Inside a robotic mower's chassis, a rubber boot seals the opening through which the cutter moves up and down. The part holds the boot's flange down and also gives a height cam its pivot. Take the opening's axis and the part's underside as datum, in mm: the flange spans radius 41.5 to 51.5, with a bead at 48.5 to be pressed by 0.4; four seats lie at radius 57, at 45° to the mower's length, each with a 3.9 screw in a centring cone 1.2 high, 6.6 across at its foot and 6 at its tip. The cam turns about a vertical axis 55 behind the opening's, its foot 4.4 up, and has a bore 30 deep from below that narrows from 9.0 to 8.3; it carries 12 N up to 17.5 off its axis. The cutter, 30 in radius, shifts up to 5.4 backward as it rises; 20,000 a year.

Pressing a bead evenly and standing a cam upright both want a stiff, flat piece, so ring and pivot are one moulding in PP-GF30. It pulls straight from the mould.

The ring is 4 mm thick, with an inner radius of 38.5 mm. When the cutter has shifted by 5.4 mm, 38.5 - 30 - 5.4 = 3.1 mm stays free. Four ears reach the seats, and conical recesses under them centre the ring, so the cam's axis is in place before the screws are tight.

The pivot is a post 28 mm long on a 13 mm collar that carries the cam's foot. Its taper follows the bore's. The load tips the cam with at most 12 × 17.5 = 210 Nmm, which the post's length turns into side forces of about 8 N. It is cored from below to keep its wall near 2 mm and avoid sink marks, and its tip is chamfered to lead the cam on.

The model, in OpenSCAD:

```openscad
// Clamp ring. Squeezes the bellows' flange onto the well, and carries the cam's pivot.
// The opening's axis is x = y = 0, x points forward, and the ring's underside lies at z = 93.6.

$fn = 96;

TAPER = tan(0.65);  // draft of bosses, ribs and bores
CLEAR = 4.4;
KNOB_X = -77;
DISC_X = -22;
WELL_R = 47;
RING_Z = 93.6;
RING_T = 4;
RING_BOSS_R = 57;
LOCATOR = [6, 1.2];  // diameter and height of the cone on a boss that centres the piece screwed to it
CAM_Z = 98;
CAM_POST = 28;

cam = KNOB_X - DISC_X;
tip = CAM_Z + CAM_POST;
eps = 0.01;

// A round boss or bore along z, d across at its tip and wider toward its root.
module post(root, tip, d, slope = TAPER) {
    translate([0, 0, root])
        cylinder(h = tip - root, r1 = d / 2 + slope * (tip - root), r2 = d / 2);
}

module locator(z, more = 0) {
    post(z - eps, z + LOCATOR[1] + more, LOCATOR[0] + more, 0.25);
}

module around(r, count, start = 0) {
    for (k = [0 : count - 1]) {
        a = start + 360 * k / count;
        translate([r * cos(a), r * sin(a), 0]) children();
    }
}

module plate() {
    translate([0, 0, RING_Z])
        linear_extrude(RING_T)
            difference() {
                union() {
                    circle(WELL_R + 7, $fn = 192);
                    around(RING_BOSS_R, 4, 45) circle(6.5);
                    translate([cam, 0]) circle(10);
                }
                circle(38.5, $fn = 192);
                around(RING_BOSS_R, 4, 45) circle(CLEAR / 2);
            }
}

// The cam's pivot: a shoulder, a drafted post and a chamfered tip, rooted inside the plate.
module pivot() {
    rotate_extrude()
        polygon([
            [0, RING_Z + RING_T / 2],
            [13 / 2, RING_Z + RING_T / 2],
            [13 / 2, CAM_Z],
            [8.1 / 2 + TAPER * (CAM_POST - 0.6), CAM_Z],
            [8.1 / 2, tip - 0.6],
            [6.9 / 2, tip],
            [0, tip]
        ]);
}

difference() {
    union() {
        plate();
        translate([cam, 0, 0]) pivot();
    }
    translate([cam, 0, 0]) post(RING_Z - 1, tip - 2, 3.8);
    around(RING_BOSS_R, 4, 45) locator(RING_Z, 0.15);
}
```
